The motor transistors of a robot joint heat a flat aluminium spreader. A post must carry that heat down into the joint's cast housing and hold the spreader at its height.

- Heat: 7 W at full motor current.
- Temperature drop along the post: 20 K at most.
- The housing's machined deck is the datum. The spreader's underside lies 22.8 mm above it.
- In two of the robot's joints the deck is wide all round the screw. In the third, which is smaller, it is a ring that ends 2 mm short of the screw's axis, and a boss 7.5 mm wide that runs on outward under the screw.
- One M3 countersunk screw comes down through the spreader, along the post's axis, into a thread in the deck. It clamps all three.
- A brake plate and a circuit board leave a space 12 mm across, centred on the screw.
- Closed, dry housing.
- Three joints of each robot have one: 3000 a year.

Length is fixed at 22.8 mm, so section and material settle the temperature drop. A 10 mm round leaves 1 mm to the brake plate and the board. Less the 3.4 mm screw hole, it has 69.5 mm² of section.

In 6061-T6, at 167 W/mK, the resistance is 0.0228 / (167 × 69.5 × 10⁻⁶) = 2.0 K/W. At 7 W the drop is 14 K. Steel at about 50 W/mK would give 46 K and fail.

The post is a plain tube with square ends, because both ends are heat joints and need flat contact under the screw's clamp. In the smaller joint about 59 mm² of the lower end rests on the deck. Even with no more section than that over its whole length, the post would drop 16 K. Bright bar already has the right outside, so a lathe only faces the two ends and drills the hole. No thread is needed: the screw passes through to the housing.

CAD program (FreeCAD, mm):

```python
"""Heat post."""

import FreeCAD as App
import Part
from FreeCAD import Vector

CLEARANCE = {2: 2.4, 2.5: 2.9, 3: 3.4, 4: 4.5, 5: 5.5, 6: 6.6, 10: 11}
PLATE_T = 2
BOARD_T = 1.6
SPACERS = (18, 6, 8)
BOARD_Z = [PLATE_T + sum(SPACERS[:n + 1]) + n * BOARD_T for n in range(3)]
SPREADER = {"z": BOARD_Z[1] - 4.8, "post": 5}

post = Part.makeCylinder(SPREADER["post"], SPREADER["z"])
hole = Part.makeCylinder(CLEARANCE[3] / 2, SPREADER["z"] + 2, Vector(0, 0, -1))

result = post.cut(hole)
Part.show(result)
```
